- Trips the switch that tells a small 3D printer its nozzle has reached the bed. Whoever sets up the printer moves it by hand until the nozzle just grips a sheet of paper.
- Datum: axis of the upright 8 mm guide rod that carries it.
- The switch comes down from above on the carriage. Its lever is 3.2 mm wide, centred 11.5 mm in front of the axis, and its free end is 18.4 mm to the left. The lever continues further left.
- When the switch trips, the carriage's underside is 1.1 mm above the contact face; a fixed deck lies 21.5 mm below that face.
- Load: the switch lever, taken as under 2 N. The nozzle meets the bed before the switch bottoms.
- 20 a year, indoors.

It has to slide, turn and then stay put, so it is a slit collar on the rod, closed by one 3 mm screw. The collar is 13 mm across and 10 mm high, and fits easily between deck and carriage.

A short arm ends in a 3 mm radius, 17.5 mm left and 11 mm in front of the rod. That overlaps the last 2 mm of the switch lever and covers its full width. The underside slopes up toward the tip, where little bending is left, so the arm thins from 10 mm to about 4.5 mm.

The screw passes freely through one ear and cuts its thread in about 6 mm of the other, so no nut is needed. The slit is 1.2 mm wide.

PETG gives without cracking when the collar closes. The part is printed solid on its flat top: the collar then bends along the layers, and the sloping side needs no support.

CAD program (build123d, mm):

```python
"""Z stop. Clamps on the right Z rod; its top lies on z = 0."""

from build123d import *

ROD_D = 8
M3_CLEAR = 3.4
PLASTIC_PILOT = 2.4  # for 3 mm thread-forming screws
SLIT = 1.2
STOP_H = 10
STOP_COLLAR = 13
STOP_TIP = (-17.5, -11)
STOP_SCREW_X = 8.5
STOP_EAR = 5.5


def rounded(*corners):
    """A closed outline through corners (x, y, radius)."""
    with BuildSketch() as sketch:
        Polygon(*[c[:2] for c in corners], align=None)
        for x, y, r in corners:
            if r:
                fillet(sketch.vertices().sort_by_distance((x, y, 0))[0], r)
    return sketch.sketch if sketch.faces()[0].normal_at().Z > 0 else rounded(*corners[::-1])


def field(x0, x1, y0, y1, r=0):
    return rounded((x0, y0, r), (x1, y0, r), (x1, y1, r), (x0, y1, r))


tip, r = Vector(STOP_TIP), STOP_COLLAR / 2
side = Vector(tip.Y, -tip.X).normalized()
with BuildPart() as stop:
    with BuildSketch():
        Circle(r)
        with Locations(tip):
            Circle(3)
        Polygon(side * -(r - 1), side * (r - 1), tip + side * 3, tip - side * 3, align=None)
    extrude(amount=-STOP_H, dir=(0, 0, 1))
    with BuildSketch(Plane.XZ):
        Polygon((-r, -STOP_H), (tip.X - 4, -4), (tip.X - 4, -STOP_H), align=None)
    extrude(amount=20, both=True, mode=Mode.SUBTRACT)
    extrude(field(0, STOP_SCREW_X + 3.5, -r, STOP_EAR, 1), -STOP_H)
    CounterSinkHole(ROD_D / 2, ROD_D / 2 + 0.3, counter_sink_angle=90)
    extrude(field(0, STOP_COLLAR, -SLIT / 2, SLIT / 2), -STOP_H, mode=Mode.SUBTRACT)
    with Locations(Location((STOP_SCREW_X, STOP_EAR, -STOP_H / 2), (-90, 0, 0))):
        CounterBoreHole(PLASTIC_PILOT / 2, M3_CLEAR / 2, STOP_EAR)

result = stop.part
```
